A drone's speed controller sheds 21 W steadily and 76 W for 30 seconds into the flat aluminium deck below it, and something must carry that heat across a gap of 1.0 mm and keep rain out under the controller's cover. Taking the cover's middle as origin, its rim is 143 x 58.6 mm and 2.5 wide, with a 34 mm notch in the end at x = 71.5 that a rubber cable plug fills flush, the 108 x 52 board is centred at x = 13 on four spacers of 6 mm diameter at x = -37 and 63, y = ±17.5, and a cable bush with a 27.5 mm flange stands at x = -55. The yearly need is 8,000.

Heat and water can share one sheet if it reaches from under the board to under the cover's rim. I cut it 143 x 57.6 mm from ceramic-filled silicone of 5 W/m K, on a steel-rule die.

The sheet is 1.2 mm thick, so the 1.0 mm gap squeezes it by 0.2. Under the board, the spacers set that squeeze, not the screws. Under the rim nothing sets it: the cover's M4 side screws have 0.25 mm of play in their 4.5 mm holes, so the cover must be pressed down while they are tightened. Even a soft grade, 35 Shore 00, with a modulus of about 0.12 MPa, pushes back with 0.12 × 0.2 / 1.2 = 0.02 MPa, or some 110 N over the board. That bows the 1.6 mm board between its spacers, 100 mm apart, until the middle has lost nearly all its squeeze. The bow ends at about 0.2 mm, which the board can bear, but there the sheet only just touches. So the board needs two more screws on spacers, at x = 13, y = ±17.5, and the sheet two more 6.3 mm holes for them. Over half the span the board is 16 times as stiff: it then bows by about 0.1 mm at most, and the sheet keeps half its squeeze.

If the heat spreads over the whole board, 76 W cross the sheet's full thickness with a drop of 76 × 0.0012 / (5 × 0.0056) = 3.3 K, plus what the light contact in the middle adds, so a costlier filler would gain little. The only openings are a 28 mm hole round the bush and four of 6.3 mm round the spacers.

CAD program (build123d, mm):

```python
"""Thermal pad. Ceramic-filled, 5 W/m K, and soft (35 Shore 00), so that it presses only lightly on the board. It leads the board's heat into the deck, and seals the cover, which is pressed down as it is screwed. The cover's middle lies at x = -146 here, and the sheet's underside at z = 0."""

from typing import NamedTuple
from build123d import *

CORNERS = [(1, -1), (1, 1), (-1, 1), (-1, -1)]  # signs of x and y
PAD_T = 1.2
GASKET = 1
BREATHER_D = 32
MOUNT_DECK = 25
MOUNT_LEAD_X = -201
ESC_X = -146
ESC_L = 143
ESC_W = 58.6
ESC_BOARD_X = -133
ESC_POSTS = (50, 17.5)
ESC_SPACER = (6, 3.2, GASKET)  # outside, bore, height: the board's screws seat on these, which set the thermal pad's squeeze
PITCH = {3: 0.5, 4: 0.7, 5: 0.8, 6: 1, 8: 1.25, BREATHER_D: 1.5}
CLEAR = {3: 3.4, 4: 4.5, 5: 5.5, 6: 6.6, 8: 9}
CUT = Mode.SUBTRACT


def four(x, y):
    return [(sx * x, sy * y) for sx, sy in CORNERS]


def level(z):
    return Plane.XY.offset(z)


def oblong(plane, length, width, radius=0, at=((0, 0),)):
    with BuildSketch(plane) as sketch:
        with Locations(*at):
            RectangleRounded(length, width, radius) if radius else Rectangle(length, width)
    return sketch.sketch


def rounds(plane, diameter, at=((0, 0),)):
    with BuildSketch(plane) as sketch:
        with Locations(*at):
            Circle(diameter / 2)
    return sketch.sketch


def pad(sketch, height, draft=0, mode=Mode.ADD):
    """Extrudes a sketch to either side of its plane; with draft it narrows away from the plane."""
    if not draft:
        return extrude(sketch, height, mode=mode)
    solids = []
    for face in sketch.faces():
        plane = Plane(face.center(), z_dir=face.normal_at())
        solid = Solid.extrude_taper(plane.to_local_coords(face), (0, 0, abs(height)), draft)
        solids.append(plane.from_local_coords(solid if height > 0 else solid.mirror(Plane.XY)))
    return add(solids, mode=mode)


class Holes(NamedTuple):
    """A pattern of holes that enter through a plane. It places their screws and nuts too."""
    plane: Plane
    points: list
    d: float
    depth: float
    tapped: bool = False
    blind: bool = False
    sink: float = 0

    def places(self, lift=0):
        return [self.plane.location * Pos(x, y, lift) for x, y in self.points]

    def behind(self, depth):
        return [place * Rot(180, 0, 0) for place in self.places(-depth)]

    def through(self, thickness, d=None):
        """The clearance holes of the piece that lies on these."""
        return Holes(self.plane.offset(thickness), self.points, d or (CLEAR[self.d] if self.tapped else self.d), thickness)

    @property
    def core(self):
        return self.d - PITCH[self.d] if self.tapped else self.d

    @property
    def drilled(self):
        return self.depth + 3 * PITCH[self.d] if self.tapped and self.blind else self.depth


ARM_LEAD = Holes(level(MOUNT_DECK), [(MOUNT_LEAD_X, 0)], 25, 11)
ESC_TAPS = Holes(level(MOUNT_DECK), [(ESC_BOARD_X + x, y) for x, y in four(*ESC_POSTS)], 3, 6.3, True, True)

with BuildPart() as sheet:
    pad(oblong(Plane.XY, ESC_L, ESC_W - 1, 6, [(ESC_X, 0)]), PAD_T)
    pad(rounds(Plane.XY, ARM_LEAD.d + 3, ARM_LEAD.points), PAD_T, mode=CUT)
    pad(rounds(Plane.XY, ESC_SPACER[0] + 0.3, ESC_TAPS.points), PAD_T, mode=CUT)

result = sheet.part
```
